The moving half of a drone's rear left arm hinge joins the arm's tube to an upright pin, 4 × 20 mm and grooved in its middle. Datum: the pin's middle; x outboard, y aft, z up. The fixed lugs stand 14 mm apart and are bored 4.05 mm. The tube is 15 × 13 mm, with a 0.7 mm chamfer inside its mouth; its end is centred at (11.5, −2.6, 2.7) and it points 25.7° aft of outboard and 2.4° up. A 2 mm cross pin enters it from below, 8 mm from its end. Three 1.3 mm wires run through. In flight the knuckle rests on a flat 5.1 mm forward of the pin, parallel to the nose's travel; folded 64° aft, on a face at x = −2.1, y 1 to 8.6. A sprung nose, radius 1.5, comes from 42° forward of inboard, centred 6.7 mm from the pin at z = −3.9, and must hold both ends with about 0.2 N m from 29 N. The fixed block's open side, at x = 4.2, y from −18.7 and z = ±9.7, should look closed, but for a vent under the arm, y −15.5 to −4.5 and up to z = −6.8. A landing pushes up with 30 N, 101 mm beyond the tube's end. 3,000 needed yearly.

Holding torque gives the cam: 29 N at 6.7 mm makes about 0.2 N m on a 45° flank, so each end of the fold has such a flank, with a land of 6 mm radius about the pin between them. The barrel is 10 mm across and 13.75 mm high, 0.25 less than the lugs' gap. Its bore is 3.98 mm, so the grooved pin bites here and turns in the lugs.

The tube slides over a spigot 12.8 mm across and 20 mm long, and is bonded. A 1 mm fillet eases its shoulder, where landing brings 3 N m: about 17 MPa round a 7.6 mm bore. The wire way narrows to 5.4 mm toward the barrel, still ample for three wires.

A 1.5 mm plate closes the block's side, with an opening under the arm. Blind holes from below even out the thick neck. All this in one piece calls for moulding, in glass-filled nylon; pin bores are finished afterwards.

CAD program (CadQuery, mm):

```python
"""Rear left knuckle. The arm's collar, on a plate that closes the block's outer face.
Built in the fuselage's frame: the pin's middle, which is the brief's datum, lies at (45.8, 78, -5); the axes point the same ways."""

import math
import cadquery as cq

TRACK, REAR_Y = 153, 121  # rotor axes
REAR_SEAT = 48  # motor seat over the floor
BODY = cq.Plane(cq.Location((0, 0, 55), (1, 0, 0), -6))  # the fuselage sits nose-up, and is level in cruise
SPIGOT_D = 12.8
SPIGOT_L = 20
PIN_AT = 8
SPIGOT_FILLET = 1
REAR_ROOT = (42, 68, -3)  # where the arm leaves the left side, in the fuselage's frame
REAR_COLLAR = 17
BLOCK_X = (36.8, 50)
BLOCK_Z = (-16, 6)
FLANGE_X = (42.1, 43.7)
REAR_BORE = 7.6
REAR_MOUTH = 5.4
ARM_DROP = 3.5  # the arm's axis meets the rotor's this far under the motor seat
HINGE_AT = (45.8, 78, -5)  # the middle of the left pin, in the fuselage's frame
FOLD, DETENT_WAY = 64, 42  # how far the arm folds, and which way in plan its plunger pushes
HINGE_PIN = (4, 20)
PIN_GRIP = 0.02
PIN_LEAD_IN = 0.3
KNUCKLE_R = 5
LUG_GAP = 14
END_PLAY = 0.25
HINGE_PLAY = 0.3
HINGE_DRAFT = 0.6
BARREL_END = (LUG_GAP - END_PLAY) / 2
CAM_R, CAM_FLANK, NOSE_R, NOSE_AT = 6, 45, 1.5, 6.7  # at either end of the fold the plunger's nose lies on a flank of the cam, and presses the arm on its stop
CAM_FOOT, CAM_FLAT = 4.6, 28  # each flank runs on into a flat of the barrel, so that the nose never bottoms: its radius and angle
PLUNGER_HEAD = (6.6, 6, 1.4)
PLUNGER_PLAY = 0.2
POCKET_ROOF = PLUNGER_HEAD[1] + PLUNGER_PLAY - LUG_GAP / 2
DETENT_Z = (POCKET_ROOF - LUG_GAP / 2) / 2
FLY_STOP = -5.1
HEEL_X, HEEL_REACH, HEEL_Z = FLANGE_X[1], 8.6, (-9, 1.7)  # folded, the knuckle's heel lies on this face of the root
NECK_CORES = [(47.3, 69.2, -7), (47.3, 72.6, -7), (51.2, 79.6, -3.5)]  # blind holes from underneath even out a knuckle's walls: x, y and floor
NECK_CORE_D = 2.2
DOOR_Y, DOOR_T, DOOR_PROUD, BLOCK_WALL = 59.6, 1.5, 0.25, 1.3  # a rear knuckle's plate closes the block's outer face
ROOT_VENT = (62.5, 73.5, -11.8)  # under each rear arm: from, to, and its upper edge


def slope(degrees):
    return math.tan(math.radians(degrees))


def polar(radius, degrees):
    return radius * math.cos(math.radians(degrees)), radius * math.sin(math.radians(degrees))


def rounded_loop(points, height, inset=0.0):
    """A closed wire through anticlockwise corners (u, v, radius), moved inward by inset."""
    spots, arcs = [cq.Vector(u, v, height) for u, v, _ in points], []
    for k, corner in enumerate(spots):
        back = (spots[k - 1] - corner).normalized()
        on = (spots[(k + 1) % len(spots)] - corner).normalized()
        half, inward = back.getAngle(on) / 2, (back + on).normalized()
        move = inset if on.cross(back).z > 0 else -inset
        corner, radius = corner + inward * (move / math.sin(half)), max(points[k][2] - move, 0.15)
        arcs.append((
            corner + back * (radius / math.tan(half)),
            corner + inward * (radius / math.sin(half) - radius),
            corner + on * (radius / math.tan(half)),
        ))
    edges = []
    for k, arc in enumerate(arcs):
        edges.append(cq.Edge.makeThreePointArc(*arc))
        edges.append(cq.Edge.makeLine(arc[2], arcs[(k + 1) % len(arcs)][0]))
    return cq.Wire.assembleEdges(edges)


def oblong(u, v, radius):
    return [(u[1], v[0], radius), (u[1], v[1], radius), (u[0], v[1], radius), (u[0], v[0], radius)]


def drafted(points, start, end):
    """A rounded outline drawn along z from start to end, narrowing by its draft."""
    inset = abs(end - start) * slope(HINGE_DRAFT)
    return cq.Solid.makeLoft([rounded_loop(points, start), rounded_loop(points, end, inset)], True)


def both_ways(outline, level, ends):
    """An outline that narrows by its draft from a mould's parting to both ends."""
    return cq.Workplane(obj=drafted(outline, level, ends[0])).union(drafted(outline, level, ends[1]))


def turned(points, plane):
    """Revolved about the plane's normal, from (radius, z) points."""
    section = cq.Plane(plane.origin, plane.xDir, plane.xDir.cross(plane.zDir))
    return cq.Workplane(section).polyline(points).close().revolve(360, (0, 0, 0), (0, 1, 0))


def arm_plane():
    """At the arm's root in the fuselage's frame, with z along the arm and x downward."""
    root = cq.Vector(*REAR_ROOT)
    end = BODY.toLocalCoords(cq.Vector(TRACK, REAR_Y, REAR_SEAT - ARM_DROP))
    up = BODY.toLocalCoords(cq.Vector(0, 0, 1)) - BODY.toLocalCoords(cq.Vector(0, 0, 0))
    way = (end - root).normalized()
    return cq.Plane(root, way.cross(way.cross(up)), way)


def spigot(plane, start):
    """Is bonded into an arm tube of 13 mm bore; it leaves its shoulder in a fillet, and its end has a lead-in."""
    r, end = SPIGOT_D / 2, start + SPIGOT_L
    tip, foot = r - SPIGOT_L * slope(0.55), r + SPIGOT_FILLET + 0.05
    points = [(0, start - 1), (foot, start - 1), (foot, start), (r, start), (tip, end - 0.6), (tip - 0.4, end), (0, end)]
    return turned(points, plane).edges(cq.selectors.RadiusNthSelector(-2)).fillet(SPIGOT_FILLET)


def cam_barrel(level):
    """In a hinge's frame: the barrel from the parting down, with the land that lifts the plunger between the two ends of the fold."""
    touch = cq.Vector(-NOSE_AT, 0, 0) + cq.Vector(*polar(NOSE_R - (level - DETENT_Z) * slope(HINGE_DRAFT), CAM_FLANK), 0)
    flank, middle = cq.Vector(*polar(1, CAM_FLANK + 90), 0), 180 - FOLD / 2
    along = touch.dot(flank)
    near = [polar(KNUCKLE_R, 180 + CAM_FLAT)]
    for r in (CAM_FOOT, CAM_R):
        p = touch + flank * (math.sqrt(along**2 + r**2 - touch.Length**2) - along)
        near.append((p.x, p.y))
    far = [polar(math.hypot(x, y), 2 * middle - math.degrees(math.atan2(y, x))) for x, y in near]
    plan = (
        cq.Workplane("XY", origin=(0, 0, level))
        .moveTo(*near[0])
        .lineTo(*near[1])
        .lineTo(*near[2])
        .threePointArc(polar(CAM_R, middle), far[2])
        .lineTo(*far[1])
        .lineTo(*far[0])
        .threePointArc(polar(KNUCKLE_R, middle + 180), near[0])
        .close()
    )
    face = cq.Face.makeFromWires(plan.val())
    corners = [v for v in face.Vertices() if abs(math.hypot(v.X, v.Y) - KNUCKLE_R) > 0.1]
    outline = face.fillet2D(0.4, corners).outerWire()
    length = BARREL_END + level
    end = outline.offset2D(-length * slope(HINGE_DRAFT), "intersection")[0].moved(cq.Location((0, 0, -length)))
    return cq.Solid.makeLoft([outline, end])


arm, level, (pin_x, pin_y, pin_z), face = arm_plane(), REAR_ROOT[2], HINGE_AT, BLOCK_X[1] + DOOR_PROUD
# in the middle of the left arm's hinge pin, with z along it; the plunger comes from -x
hinge = cq.Plane(HINGE_AT, (*polar(1, DETENT_WAY), 0), (0, 0, 1))
(vent_front, vent_back, vent_top), gap = ROOT_VENT, BLOCK_WALL + HINGE_PLAY


def in_hinge(x, y, radius):
    """A rounded corner in the fuselage's plan, in the hinge's frame."""
    spot = hinge.toLocalCoords(cq.Vector(x, y, 0))
    return spot.x, spot.y, radius


# the collar, cut off at the block's outer face
knuckle = (
    turned([(0, 3), (8.3, 3), (8, REAR_COLLAR), (0, REAR_COLLAR)], arm)
    .edges(cq.selectors.RadiusNthSelector(0))
    .fillet(0.4)
)
knuckle = knuckle.cut(cq.Workplane(origin=(0, 0, -50)).box(face - 1, 200, 100, centered=False))
knuckle = knuckle.cut(
    cq.Workplane(origin=(0, 0, pin_z + LUG_GAP / 2 - HINGE_PLAY)).box(face - 0.15, 200, 30, centered=False)
)

# the plate, with its vent
knuckle = knuckle.union(
    both_ways(oblong((face - DOOR_T, face), (DOOR_Y, vent_back), 0.4), level, (BLOCK_Z[0] + gap, BLOCK_Z[1] - gap))
)
vent = (
    cq.Workplane("YZ", origin=(face - 3, 0, 0))
    .polyline([(vent_front - 0.3, -20), (vent_back + 5, -20), (vent_back + 5, vent_top), (vent_front, vent_top)])
    .close()
    .extrude(4)
    .edges(cq.selectors.NearestToPointSelector((face - 1, vent_front, vent_top)))
    .fillet(0.8)
)
knuckle = knuckle.cut(vent)

# the barrel with its cam
height = BARREL_END - (level - pin_z)
barrel = cq.Solid.makeCone(KNUCKLE_R, KNUCKLE_R - height * slope(HINGE_DRAFT), height, cq.Vector(pin_x, pin_y, level))
knuckle = knuckle.union(barrel).union(cam_barrel(level - pin_z).moved(hinge.location))

# a web to the arm; over the parting it has another, upper outline
web = [
    (0, 0, 0.3),
    (-4.2, -2, 0.3),
    (-CAM_R, FLY_STOP + 1, 0.6),
    (-CAM_R, FLY_STOP, 0.2),
    (-10.5, FLY_STOP, 0.5),
    in_hinge(face - 1, 65, 0.5),
    in_hinge(face - 0.2, 66, 0.5),
    in_hinge(face - 0.2, pin_y, 0.5),
]
upper = [
    (0, 0, 0.3),
    in_hinge(pin_x + 0.6, pin_y - 4.7, 0.3),
    in_hinge(face - 0.2, pin_y - 5.6, 0.3),
    in_hinge(face - 0.2, pin_y, 0.3),
]  # the wires wrap round the bare barrel
for outline, end in ((web, -BARREL_END), (upper, BARREL_END)):
    knuckle = knuckle.union(drafted(outline, level - pin_z, end).moved(hinge.location))

# the heel, drawn as it lies when folded
heel = both_ways(oblong((HEEL_X, HEEL_X + 5), (pin_y + 1, pin_y + HEEL_REACH), 0.5), level, HEEL_Z)
knuckle = knuckle.union(heel.rotate(HINGE_AT, (pin_x, pin_y, pin_z + 1), -FOLD))

knuckle = knuckle.union(spigot(arm, REAR_COLLAR))

# the cable way, centred at the shoulder, and narrower between the lugs; it is level, as the slide that cores it runs so
wide, narrow, end = REAR_BORE / 2, REAR_MOUTH / 2, SPIGOT_L + 1
shoulder = cq.Plane(arm.toWorldCoords((0, 0, REAR_COLLAR)), (0, 0, -1), (arm.zDir.x, arm.zDir.y, 0))
knuckle = knuckle.cut(
    turned(
        [(0, -22), (narrow - 0.15, -22), (narrow, -10), (wide, -6), (wide + (end + 6) * slope(0.6), end), (0, end)],
        shoulder,
    )
)
for x, y, floor in NECK_CORES:
    r = NECK_CORE_D / 2
    knuckle = knuckle.cut(
        cq.Solid.makeCone(r, r + 12 * slope(HINGE_DRAFT), 12, cq.Vector(x, y, floor), cq.Vector(0, 0, -1))
    )

# for the pin that keeps a tube from twisting, drilled from underneath
knuckle = knuckle.cut(
    cq.Solid.makeCylinder(2.05 / 2, 7.5, arm.toWorldCoords((1.5, 0, REAR_COLLAR + PIN_AT)), arm.xDir)
)

# for the hinge's pin, which comes from underneath and finds a lead-in
r = (HINGE_PIN[0] - PIN_GRIP) / 2
mouth = r + PIN_LEAD_IN
knuckle = knuckle.cut(
    turned(
        [(0, -LUG_GAP), (mouth, -LUG_GAP), (mouth, -BARREL_END), (r, PIN_LEAD_IN - BARREL_END), (r, LUG_GAP), (0, LUG_GAP)],
        hinge,
    )
)

result = knuckle
```
